In the nose of a small foam aircraft, a plywood avionics shelf has to pass landing loads into a glass-fibre strip bonded in each side wall. Design the piece that joins them.

Measure x from the centre line, y aft from the wing's leading edge, z up from the pod's rim. The shelf's underside is at z = -3, and its edge can be widened to suit you; it runs from y = -340 to the bulkhead at -262. The strip is 4 mm wide with its top at z = -6. Its inner edge runs from x = 57.4 at the front to 54.1 at the bulkhead. The foam wall is about 8 mm thick, and its inner face lies close to that edge. Rebates in it are routed with a 6 mm cutter.

The strip carries 190 N along its length. Keep glue joints under 1 MPa. One design serves both sides; 80 a year.

The gap between strip and shelf is 3 mm, so 3 mm birch plywood fills it with no machining of its thickness, and it glues as well as the shelf does. It is laser-cut as a flat strip with no top or bottom, so the same piece turned over serves the other side.

It uses the whole 78 mm from the shelf's front edge to the bulkhead. It covers 3 mm of the strip's width: 190 N over 78 x 3 mm is 0.8 MPa, inside the limit. Inboard it reaches 5 mm past the strip's edge, which makes it 8 mm wide and gives the shelf a joint of about 620 mm², or 0.3 MPa. Its long sides follow the strip's slant, so the overlap stays the same from end to end. The corners have a radius of 3.2 mm, so that it drops into a rebate cut with a 6 mm tool.

The part in build123d (millimetres):

```python
"""Shelf ledge. x and y are the aircraft's; z = 0 is the ledge's underside, 6 mm below the pod's rim."""

from build123d import *

Z = Vector(0, 0, 1)
PLY = 3
NOSE_BULKHEAD = -262
AVIONICS_FRONT = -340
LONGERON, SHELF_LEDGE = [(57.4, AVIONICS_FRONT), (40.2, 65)], (-5, 3)  # the ends of its inner edge; the ledge's sides, from that edge


def outline(points, mode=Mode.ADD):
    """A polygon, whichever way round its corners are listed."""
    points = list(points)
    turn = sum(a[0] * b[1] - a[1] * b[0] for a, b in zip(points, points[1:] + points[:1]))
    Polygon(*(points if turn > 0 else points[::-1]), align=None, mode=mode)


def ledge_plan(side, grow=0.0):
    """Over a longeron, along the avionics shelf."""
    (x0, y0), (x1, y1) = LONGERON
    inner, outer = SHELF_LEDGE
    front, rear = AVIONICS_FRONT - grow, NOSE_BULKHEAD + grow
    with BuildSketch() as plan:
        outline((side * (x0 + (x1 - x0) * (y - y0) / (y1 - y0) + out), y) for out, y in ((inner, front), (outer + grow, front), (outer + grow, rear), (inner, rear)))
        fillet(plan.vertices(), 3.2)
    return plan.sketch


sketch = ledge_plan(1)
thickness = PLY

with BuildPart() as part:
    extrude(sketch, thickness, dir=Z)

result = part.part
```
